At the top of a robot's column, this piece holds the motor unit that turns the upper body. Heights count from the end of the column, a tube of 100 mm outside and 90 mm bore with four 6.4 mm radial holes 22 mm below its end: the unit is an 82 mm barrel that stands from 6.5 to 118.5 mm, but is only 81.8 mm across below 38.5 mm, with four radial M4 threads and, 30 degrees from one of them, a pair of opposed 5 mm dowel holes, all at 64.5 mm, and a plate turns above it from 122 mm. The unit's peak torque is 176 N m and the body's tilting moment 90 N m; cables rise inside, one of them to the unit's rear face 37 mm off the axis, cooling air must leave through a 116 mm opening round the piece with at least 6 mm to spare, and 30 are needed a year.

Turned from thick 6061 tube, the head is a socket above and a spigot below. The spigot is 89.7 mm across and goes 44 mm into the column, where four M6 threads take radial screws. It is also bonded there: the 0.15 mm all round is for the adhesive, which 176 N m shears by only about 0.3 MPa, and which takes up the play that the screws have in their holes.

The socket's bore is 82.04 mm and ends at 116 mm, so it supports the barrel from 38.5 mm up, over 77.5 mm; the thinner rear end stays free. Against the 90 N m that is enough: about 1.7 kN each way, 52 mm apart, presses on the bore with less than 2 MPa. Its 100 mm outside matches the column and leaves 8 mm for the air.

Two 5 mm dowels carry the torque: 176 N m across 82 mm is 2.1 kN each, or about 48 MPa on the 9 mm wall. Their holes are reamed together with the unit, because two dowels leave no room for error. The floor lies 0.5 mm below the unit, so only the dowels set its height. Under that floor a 78 mm bore goes on for 18 mm, which gives the off-centre cable room to turn in.

CAD program (build123d, mm):

```python
"""Column head. The socket of the waist's yaw unit. Here z counts from the floor, and the column ends at z = 886."""

import math
from typing import NamedTuple
from build123d import *

WAIST_YAW_Z = 1008
PITCH = {2: 0.4, 2.5: 0.45, 3: 0.5, 4: 0.7, 5: 0.8, 6: 1, 8: 1.25}
CLEARANCE = {2: 2.2, 2.2: 2.6, 2.5: 2.7, 2.9: 3.4, 3: 3.2, 3.5: 3.9, 4: 4.3, 5: 5.3, 6: 6.4, 8: 8.4}
SLIP = 0.04
LEAD_IN = 0.5
BALL_BEARINGS = {6801: (12, 21, 5), 6802: (15, 24, 5), 6804: (20, 32, 7), 6805: (25, 37, 7)}
HERE = Location()


def sin(degrees):
    return math.sin(math.radians(degrees))


def cos(degrees):
    return math.cos(math.radians(degrees))


def facing(origin, way):
    """A spot: a place whose z points along way. A screw's head lies on its +z side."""
    return Plane(origin, z_dir=way).location


def radial(r, z, turns=(0, 90, 180, 270)):
    return [facing((r * cos(a), r * sin(a), z), (cos(a), sin(a), 0)) for a in turns]


def moved(place, spots):
    return [place * spot for spot in spots]


def post(d, z0, z1, spot=HERE):
    return spot * Solid.make_cylinder(d / 2, abs(z1 - z0), Plane.XY.offset(min(z0, z1)))


def posts(spots, d, z0, z1):
    return [post(d, z0, z1, spot) for spot in spots]


def section(corners):
    """Half section of a turned piece through corners (diameter, z) or (diameter, z, chamfer)."""
    spots, points = [Vector(d / 2, 0, z) for d, z, *_ in corners], []
    for k, (_, _, *chamfered) in enumerate(corners):
        sides = (spots[k - 1], spots[(k + 1) % len(spots)])
        points += [spots[k] + (side - spots[k]).normalized() * chamfered[0] for side in sides] if chamfered else [spots[k]]
    return Face(Wire.make_polygon(points))


def cut(*tools):
    add(list(tools), mode=Mode.SUBTRACT)


def drill(spots, d, depth):
    cut(*posts(spots, d, -depth, 0))


def tap(spots, size, depth, through=False):
    """Tapped holes under the spots; a blind one is drilled two pitches deeper."""
    cut(*posts(spots, size, -depth, 0.5))
    if not through:
        cut(*posts(spots, round(size - PITCH[size], 1), -depth - 2 * PITCH[size], 0))


class Unit(NamedTuple):
    """One size of joint unit. The link on its hub begins at z = 0, its body lies toward +z, and its foot toward +y."""

    size: int
    barrel: float
    length: float
    ratio: int
    rated: float
    peak: float
    motor_torque: float
    cross_roller: tuple  # bore, outside, width
    roller_z: float
    hub_d: float
    hub_screws: tuple  # thread, count, circle, length, grip of the next link
    tube: tuple  # outside, bore
    pitch_d: float
    boss: tuple  # the flexspline's: diameter, length
    cup_room: float
    spline: tuple  # z of the circular spline's faces
    tie: tuple  # thread, count, circle, front length, rear length
    web: float
    stator: tuple  # outside, bore, stack, end winding
    rotor_bore: float
    bearing: int
    brake: tuple  # diameter, torque
    board: tuple  # diameter, hole, screw circle
    notch: tuple  # width, radius of its inner end
    foot: tuple  # height, width, thread, holes across, holes along
    side_screw: int
    dowel: tuple  # diameter, length, depth in the housing, turn
    grams: dict
    longer: float = 0  # than the usual unit of its size, whose gear and rear end it shares

    @property
    def name(self):
        return f"{self.size} long" if self.longer else f"{self.size}"

    @property
    def retainer(self):
        """Its thickness: the tie screws' heads stay 0.5 clear of the next link."""
        return self.roller_z - self.tie[0] - 0.5

    @property
    def notch_z(self):
        return (self.housing_end + self.cap_z) / 2

    @property
    def span(self):
        """Between the cheeks of a fork."""
        return self.length + 0.5

    @property
    def stack_z(self):
        return self.spline[1] + self.web + 0.5 + self.stator[3]

    @property
    def shield_z(self):
        return self.stack_z + self.stator[2] + self.stator[3] + 0.5

    @property
    def housing_end(self):
        return self.shield_z + SPIGOT

    @property
    def shield_end(self):
        return self.shield_z + BALL_BEARINGS[self.bearing][2]

    @property
    def cap_z(self):
        return self.shield_end + BRAKE_FLANGE

    @property
    def rear_d(self):
        """Shield, brake and cap pass freely through a carrier."""
        return self.barrel - 0.2

    @property
    def brake_pilot(self):
        return BALL_BEARINGS[self.bearing][1] + 3

    @property
    def cup_pilot(self):
        return self.tube[0] + 2

    @property
    def side_z(self):
        """The radial holes in the web."""
        return self.spline[1] + (self.web + SPLINE_PILOT) / 2

    @property
    def ring_z(self):
        return self.length - 10.5

    @property
    def board_z(self):
        return self.length - CAP_FLOOR - PAD

    @property
    def rear_seat(self):
        return self.housing_end + self.tie[4] - max(round(1.6 * self.tie[0]), 4)


SPIGOT = 1.5
SPLINE_PILOT = 1
BRAKE_FLANGE = 2
CAP_FLOOR = 3
PAD = 0.5
CAP_RELIEF = 0.5  # between a twist unit's cap and the shoulder of its carrier: the dowels alone locate it
U25 = Unit(25, 82, 115.5, 160, 84, 176, 0.75, (40, 65, 10), 6, 50, (5, 8, 30, 30, 6), (14, 12), 63.5, (46, 11), 66, (44, 53), (3, 12, 76, 55, 30), 8,
           (70, 50, 10, 5), 40, 6804, (56, 1.3), (64, 15, 56), (7, 28.5), (47, 56, 6, 22, (61, 77)), 4, (5, 18, 7, 30),
           {"roller": (93, 67), "gear": (130, 75, 110), "motor": (175, 55), "brake": (210, 25), "shims": (0.7, 1.4)})


def dowel_spots(u):
    """Two dowels clock a twist unit in its carrier and bear its torque."""
    return radial(u.barrel / 2, u.side_z, (u.dowel[3], u.dowel[3] + 180))


def ream_for_unit(u, place=HERE):
    """place is the unit's frame in what carries it."""
    cut(*posts(moved(place, dowel_spots(u)), u.dowel[0], -1, 10))


COLUMN_D, COLUMN_WALL, COLUMN_Z = 100, 5, (217, 886)
COLUMN_SPIGOT = 44


def column_spots(z):
    return radial(COLUMN_D / 2, z)


COLUMN_SCREW_Z = (COLUMN_Z[0] + COLUMN_SPIGOT / 2, COLUMN_Z[1] - COLUMN_SPIGOT / 2)
COLUMN_BORE = COLUMN_D - 2 * COLUMN_WALL
YAW_UNIT_AT = Pos(0, 0, WAIST_YAW_Z) * Rot(180, 0, 0)

top, floor, spigot, bore = WAIST_YAW_Z - U25.roller_z, WAIST_YAW_Z - U25.length - CAP_RELIEF, COLUMN_BORE - 0.3, U25.barrel + SLIP
z0 = COLUMN_Z[1] - COLUMN_SPIGOT
with BuildPart() as head:
    revolve(section([(70, z0), (spigot, z0, 1), (spigot, COLUMN_Z[1]), (COLUMN_D, COLUMN_Z[1]), (COLUMN_D, top, LEAD_IN), (bore, top, 1), (bore, floor), (78, floor), (78, floor - 18), (70, floor - 18)]), Axis.Z)
    tap(radial(spigot / 2, COLUMN_SCREW_Z[1]), 6, 11, through=True)
    drill(column_spots(WAIST_YAW_Z - U25.side_z), CLEARANCE[U25.side_screw], 10)
    ream_for_unit(U25, YAW_UNIT_AT)

result = head.part
```
